When a robot's base axis stands at zero, a fixed mark must line up with a 5 mm slot in a tab on the turning part. The mark is mounted on the flat side of a lug. Take as datum the centre of a 25 mm rod that ends in that side and must stay free to be driven out, with x toward the robot's axis and y up. Two M5 threads lie at (−23, −7) and (−23, 8). The slot opens at x = 34, from y = 59 to 71, and its middle lies 2 mm out from the lug's side. Turning parts sweep as far as x = 13 below y = 57, and as far as x = 26 above. One per robot, 300 a year, in a dusty shop.

The sweep limits give the shape: the mark must rise outside the turning parts, then reach in above y = 57. A flat hook does this without a bend.

It is laser-cut from 4.76 mm mild steel and painted. The plate's own thickness is the mark. Its middle lies 2.4 mm off the lug, within 0.4 mm of the slot's, and at 4.76 mm it is nearly as wide as the 5 mm slot, so the two are easy to compare by eye.

The foot stays at x = −16 or less, 3.5 mm clear of the rod's hole. An 8 mm wide stem climbs to an arm between y = 62 and 70, which passes 5 mm over the lower sweep. The arm ends in a point at x = 20, 6 mm short of the upper one. Two 5.5 mm holes take the M5 screws.

The model, in build123d:

```python
"""Zero pointer."""

import math
from build123d import *

PLATE = 4.76
CLEAR = {3: 3.4, 4: 4.5, 5: 5.5, 6: 6.6, 8: 9, 10: 11, 12: 13.5, 16: 17.5, 20: 22, 25: 25.5}
POINTER = [(-30, -14, 3), (-16, -14, 3), (-16, 62, 3), (14, 62), (20, 66), (14, 70), (-24, 70, 4), (-24, 22, 10), (-30, 16, 5)]  # from the rod's axis
POINTER_SCREWS = [(-23, -7), (-23, 8)]


def outline(corners, at=Plane.XY):
    """A face through corners (u, v), or (u, v, radius) where they are rounded."""
    if sum(a[0] * b[1] - a[1] * b[0] for a, b in zip(corners, [*corners[1:], corners[0]])) < 0:
        corners = corners[::-1]
    spots, bends = [Vector(c[:2]) for c in corners], []
    for k, (spot, corner) in enumerate(zip(spots, corners)):
        back, on = ((spots[j % len(spots)] - spot).normalized() for j in (k - 1, k + 1))
        half, radius = math.radians(back.get_angle(on)) / 2, corner[2] if len(corner) > 2 else 0
        run = radius / math.tan(half)
        bends.append([spot + back * run, spot + (back + on).normalized() * radius * (1 / math.sin(half) - 1), spot + on * run] if run > 1e-3 else [spot])
    edges = []
    for bend, following in zip(bends, [*bends[1:], bends[0]]):
        if len(bend) > 1:
            edges.append(Edge.make_three_point_arc(*bend))
        if (following[0] - bend[-1]).length > 1e-6:
            edges.append(Edge.make_line(bend[-1], following[0]))
    return Face(Wire(edges)).moved(at.location)


def disc(d, at=Plane.XY, about=(0, 0)):
    return Face(Wire.make_circle(d / 2, Plane(at.from_local_coords(about), at.x_dir, at.z_dir)))


def blank(plan, thickness, holes=(), windows=()):
    """A flat piece with round holes (spots, d) and windows."""
    with BuildPart() as piece:
        extrude(outline(plan), thickness)
        extrude([*(disc(d, about=spot) for spots, d in holes for spot in spots), *map(outline, windows)], thickness, mode=Mode.SUBTRACT)
    return piece.part


POINTER_FLAT = (POINTER, PLATE, [(POINTER_SCREWS, CLEAR[5])])

result = blank(*POINTER_FLAT)
```
